- Holds two servo motors and the first gear stage of a robot's wrist, and separates dry motors from greased gears.
- Datum: the motors' mounting plane is x 0; the seat in the arm is y 0.
- Motor axes: y 29.6, z ±34.8. Flanges 60 mm square, 50 mm spigots 3 mm high, four M4 screws each on a 70 mm circle. Pinions are 26 mm over their teeth.
- Driven shafts: y 52, z ±18. Each has a wheel 34 mm across between x 15 and 34, and a 10 x 19 x 5 bearing whose outer end is at x 47.
- The seat has M5 threads at x 22 and 56, z ±52, and two 5 mm dowels at x 56, z ±35.
- The arm's partition, x 2 to 13, leaves a window 130.2 wide and 65.1 high.
- Tooth load: up to 230 N.
- 60 a year.

Gear centres decide this part: motor spigots and shaft bearings must sit 28 mm apart and parallel. I mill both walls from one block of 6061, so no joint comes between them.

The block is 130 mm wide and 65 mm high, which fills the window with 0.1 mm left for sealant and is just wider than the two motor flanges. The motor wall is 10 mm thick, giving the M4 screws 9 mm of thread. Its 50 mm bores leave 5 mm to the sides, and 29 mm holes behind them pass the pinions. These holes and the four upper screw holes open into the gear room; with only the window's seam sealed, grease would creep past the flanges and along the threads to the motors. So I bed the motor flanges in sealant and set their screws with thread locker, which also fills the threads. A motor that is changed is sealed afresh. The pinion holes bare the motors' shafts as well, so I ask the wrist drive's designer to order motors with a shaft seal, on the 11 mm shaft and inside the spigot.

The second wall is 12 mm thick: a 5 mm deep bearing seat and 7 mm of shoulder, with a 15 mm hole that clears the inner ring. The 25 mm gap between the walls takes the 19 mm long wheel, with 1 mm behind its hub. The top is open, so wheels drop in before the shafts.

The 8 mm floor has one reamed dowel hole and one slot, so the two pins locate without fighting.

CAD program (build123d, mm):

```python
"""Motor bracket, drawn in the arm's coordinates: the brief's x 0 is x 470 here, and its y 0 is y 41; z is the same."""

import math
from typing import NamedTuple
from build123d import *

ADD, CUT = Mode.ADD, Mode.SUBTRACT
X, Y, Z = Vector(1, 0, 0), Vector(0, 1, 0), Vector(0, 0, 1)
HERE = Location()
PITCH = {3: 0.5, 4: 0.7, 5: 0.8, 6: 1, 8: 1.25, 10: 1.5, 12: 1.75, 16: 2, 20: 2.5}
CLEARANCE = {3: 3.4, 4: 4.5, 5: 5.5, 6: 6.6, 8: 9, 10: 11, 12: 13.5, 16: 17.5, 20: 22}
HEAD = {3: 5.5, 4: 7, 5: 8.5, 6: 10, 8: 13, 10: 16, 12: 18, 16: 24, 20: 30}
LEAD_IN = 0.5
SLOT_PLAY, SLOT_TRAVEL = 0.02, 1  # a pin that only clocks a piece lies in a slot so much wider and longer than itself


def facing(point, way):
    """A place whose z axis points along `way`."""
    return Location(Plane(point, Y if abs(way.X) > 0.5 else X, way))


def spots(frame, way, points):
    return [frame * facing(point, way) for point in points]


def ring(frame, pcd, count, start=0, step=None):
    """Places on a bolt circle round the frame's z axis."""
    return [frame * Rot(0, 0, start + k * (step or 360 / count)) * Pos(pcd / 2, 0) for k in range(count)]


class Bolts(NamedTuple):
    """Socket screws. Their places lie in the joint face, z toward the heads; grip: what lies under a head, besides a lock washer of the thickness `washer`."""
    m: int
    length: int
    grip: float
    places: list
    washer: float = 0

    @property
    def depth(self):
        return self.length - self.grip + max(1, round(1.6 * PITCH[self.m], 1))

    def first(self, count):
        return self._replace(places=self.places[:count])

    def last(self, count):
        return self._replace(places=self.places[-count:])


class Dowels(NamedTuple):
    """Pressed pins. Their places lie in the joint face, z toward the piece that they locate; sunk: how deep they are pressed in."""
    d: int
    length: int
    sunk: float
    places: list

    @property
    def slot(self):
        """The last pin lies in a slot, along x of this place: it points at the first pin or, if there is only one, at the spigot that centres the piece."""
        first, last = self.places[0], self.places[-1]
        return last if first is last else Location(Plane(last.position, last.position - first.position, Plane(last).z_dir))


class Gear(NamedTuple):
    module: float
    teeth: int
    backlash: float = 0.04

    @property
    def radius(self):
        return self.module * self.teeth / 2

    @property
    def tip(self):
        return self.module * (self.teeth + 2)


class Servo(NamedTuple):
    """An AC servo motor: its face lies on z = 0, its shaft points to +z."""
    width: int
    length: int
    flange: int
    spigot: int
    pcd: int
    m: int
    shaft: int
    reach: int
    key: int
    kg: float
    pilot: int = 3


CLEAR_H = 2350
SHOULDER_OUT = 150
SHOULDER_UP = 525
UPPER_ARM_L = 790
ELBOW_UP = 250
SWIVEL = 1.2
LEAN = 31.5
ELBOW_ANGLE = 109.5
BASE = Location(Plane((0, 0, CLEAR_H), Y, -Z))
TURRET = BASE * Rot(0, 0, -SWIVEL)
SHOULDER = TURRET * Pos(SHOULDER_OUT, 0, SHOULDER_UP) * Rot(0, -LEAN, 0)
ELBOW = SHOULDER * Pos(0, 0, UPPER_ARM_L) * Rot(0, -ELBOW_ANGLE, 0)
FOREARM = ELBOW * Pos(0, 0, ELBOW_UP)
SMALL = Servo(60, 140, 7, 50, 70, 4, 11, 25, 4, 1.8)
PINION = Gear(1, 24)
WRIST_WHEEL = Gear(1, 32)
OFFSET_ANGLE = math.degrees(math.atan2(3, 4))  # the small motors stand off their shafts along a 3-4-5 slope
BRACKET_SEAT = 41
SHAFT_Y, SHAFT_Z, WRIST_CENTRES = 93, 18, PINION.radius + WRIST_WHEEL.radius
MOTOR_X, MOTOR_Y, MOTOR_Z = 470, SHAFT_Y - 0.8 * WRIST_CENTRES, SHAFT_Z + 0.6 * WRIST_CENTRES
BRACKET_WALL = (505, 517)
BRACKET_END = 535
BRACKET_HALF = 65
BLOCK_TOP = 106
WRIST_MOTORS = [FOREARM * facing((MOTOR_X, MOTOR_Y, side * MOTOR_Z), X) for side in (1, -1)]
WRIST_SHAFTS = [FOREARM * facing((0, SHAFT_Y, side * SHAFT_Z), X) * Rot(0, 0, 180 - side * OFFSET_ANGLE + 180 / WRIST_WHEEL.teeth) for side in (1, -1)]
BRACKET_SCREWS = Bolts(5, 16, 8, spots(FOREARM, Y, [(x, BRACKET_SEAT, z) for x in (492, 526) for z in (-52, 52)]))
BRACKET_DOWELS = Dowels(5, 16, 8, spots(FOREARM, Y, [(526, BRACKET_SEAT, z) for z in (-35, 35)]))


def motor_bolts(servo, length, *motors, under=0):
    return Bolts(servo.m, length, servo.flange + under, [place for motor in motors for place in ring(motor * facing((0, 0, under), -Z), servo.pcd, 4, 45)])


WRIST_MOTOR_SCREWS = motor_bolts(SMALL, 16, *WRIST_MOTORS)


def tap_drill(m):
    return {8: 6.8, 12: 10.2}.get(m, round(m - PITCH[m], 1))


def counterbore(m):
    return HEAD[m] + (0.8 if m < 6 else 1.4)


def rod(d, z0, z1, at=HERE, mode=ADD):
    """A cylinder along the z axis of one place or several."""
    with Locations(*[place * Pos(0, 0, (z0 + z1) / 2) for place in (at if isinstance(at, list) else [at])]):
        Cylinder(d / 2, abs(z1 - z0), mode=mode)


def outline(points, radius=0):
    """A polygon, with rounded corners if a radius is given."""
    with BuildSketch(mode=Mode.PRIVATE) as sketch:
        add(Face(Wire.make_polygon(points if Face(Wire.make_polygon(points)).normal_at().Z > 0 else points[::-1])))
        if radius:
            fillet(sketch.vertices(), radius)
    return sketch.sketch.face()


def revolved(profile, at=HERE, mode=ADD, radius=0):
    """A body of revolution from (diameter, z) points, round the z axis of a place; radius rounds its corners off the axis."""
    face = outline([(d / 2, z) for d, z in profile])
    if radius:
        face = face.fillet_2d(radius, [v for v in face.vertices() if v.X > 0])
    add(at * Solid.revolve(Plane.XZ * face, 360, Axis.Z), mode=mode)


def seat(d, depth, at, lead=(LEAD_IN, LEAD_IN)):
    """A bore with a lead-in of that width and depth, down from a place."""
    revolved([(0, -depth), (d, -depth), (d, -lead[1]), (d + 2 * lead[0], 0), (0, 0)], at, CUT)


def local(places, frame):
    return [frame.inverse() * place for place in places]


def tapped(bolts, frame, through=0):
    """The tapped holes for these screws in the piece that stands at `frame`: blind, with the drill's hole below the thread, or through a wall."""
    places = local(bolts.places, frame)
    rod(bolts.m, -(through or bolts.depth), 0, places, CUT)
    if not through:
        rod(tap_drill(bolts.m), -bolts.depth - 3 * PITCH[bolts.m], 0, places, CUT)


def cleared(bolts, frame, sunk=0):
    """Their clearance holes, with counterbores if the heads are sunk."""
    places = local(bolts.places, frame)
    rod(CLEARANCE[bolts.m], 0, bolts.grip, places, CUT)
    if sunk:
        rod(counterbore(bolts.m), bolts.grip, bolts.grip + sunk, places, CUT)


def located(dowels, frame, through=0):
    """The reamed hole and the slot of the piece that they locate."""
    deep = through or dowels.length - dowels.sunk + 1
    for place in local(dowels.places[:-1], frame):
        rod(dowels.d, 0, deep, place, CUT)
    slotted(dowels.d, deep, local([dowels.slot], frame))


def slotted(d, deep, places):
    with BuildSketch(*(Plane(place) for place in places)) as slots:
        SlotOverall(d + SLOT_PLAY + SLOT_TRAVEL, d + SLOT_PLAY)
    extrude(slots.sketch, deep, mode=CUT)


side = [(MOTOR_X, BRACKET_SEAT), (BRACKET_END, BRACKET_SEAT), (BRACKET_END, BRACKET_SEAT + 8), (BRACKET_WALL[1], BRACKET_SEAT + 8), (BRACKET_WALL[1], BLOCK_TOP), (BRACKET_WALL[0], BLOCK_TOP),
        (BRACKET_WALL[0], BRACKET_SEAT + 8), (MOTOR_X + 10, BRACKET_SEAT + 8), (MOTOR_X + 10, BLOCK_TOP), (MOTOR_X, BLOCK_TOP)]
with BuildPart() as part:
    extrude(outline(side), BRACKET_HALF, both=True)
    for motor, shaft in zip(local(WRIST_MOTORS, FOREARM), local(WRIST_SHAFTS, FOREARM)):
        seat(SMALL.spigot, SMALL.pilot + 0.5, motor * Rot(180, 0, 0))
        rod(PINION.tip + 3, 0, 10, motor, CUT)
        seat(19, 5, shaft * Pos(0, 0, BRACKET_WALL[1]))
        rod(15, *BRACKET_WALL, shaft, CUT)
    tapped(WRIST_MOTOR_SCREWS, FOREARM)  # the upper four open into the gear room: thread locker seals them, and sealant the motor flanges
    cleared(BRACKET_SCREWS, FOREARM)
    located(BRACKET_DOWELS, FOREARM, BRACKET_SCREWS.grip)

result = part.part
```
